- Drawer that collects waste paraffin; it is pulled out by hand, and the set wax is tipped out.
- Datum: centre of its runner's floor, upper side; x right, y back, z up, in mm.
- Runner: walls 433 apart, 200 long in y. Lips folded in from the walls, 12.5 wide, have their undersides at z 73. They must keep the tray from tipping when half drawn.
- Wax drips from an 8 mm tube at (-196, 27), which ends at z 78.
- Room: 122 forward and 115 back from the centre.
- It takes one charge of 5 litres, 4.5 kg, arriving at up to 65 °C with traces of xylene.
- 600 a year.

Wax must let go of the tray, and the tray must stand 65 °C. Polypropylene does both, and thermoforming needs only a simple plug tool for 600 a year.

The tray is 430 x 228 mm over its lip and 72 mm high. The lip's upper side passes 1 mm under the runner's folded lips, with 1.5 mm of play at each side. Inside it holds 5.8 litres, so a 5 litre charge leaves some freeboard. Walls with 4° of draft, 25 mm corners and a 10 mm radius at the floor let the set block slide out, and keep the drawn sheet from thinning too far in the corners.

The flat lip, 8 mm wide, is also the guide. Drawn out by half, 114 mm, the tray's weight of 47 N with a 5 litre charge lies 14 mm ahead of the runner. The lips hold its rear edge down with 47 x 14 / 100 = 7 N.

CAD program (build123d, mm):

```python
"""Wax tray."""

from build123d import *

CUT = Mode.SUBTRACT
TRAY = (430, 228, 72)
TRAY_T = 1.5
TRAY_LIP = 8
DRAFT = 1


def block(a, b, mode=Mode.ADD):
    """A box between two corners."""
    with Locations((Vector(a) + Vector(b)) / 2):
        Box(*(abs(q - p) for p, q in zip(a, b)), mode=mode)


def tapered(outline, z0, z1, draft=DRAFT):
    """An outline at z0 drawn to z1, narrowing by the draft."""
    with BuildPart() as p:
        with BuildSketch(Plane.XY.offset(z0)):
            add(outline)
        extrude(amount=z1 - z0, taper=draft)
    return p.part


def oblong(w, h, r=0, at=(0, 0)):
    with BuildSketch() as s, Locations(at):
        RectangleRounded(w, h, r) if r else Rectangle(w, h)
    return s.sketch


def tray_form(inset):
    w, d, h = TRAY
    with BuildPart() as p:
        add(tapered(oblong(w - 2 * (TRAY_LIP + inset), d - 2 * (TRAY_LIP + inset), 25 - inset), h, inset, 4))
        fillet(p.edges().group_by(Axis.Z)[0], 10 - inset)
    return p.part


w, d, h = TRAY
with BuildPart() as p:
    add(tray_form(0))
    block((-w / 2, -d / 2, h - TRAY_T), (w / 2, d / 2, h))
    add(tray_form(TRAY_T), mode=CUT)

result = p.part
```
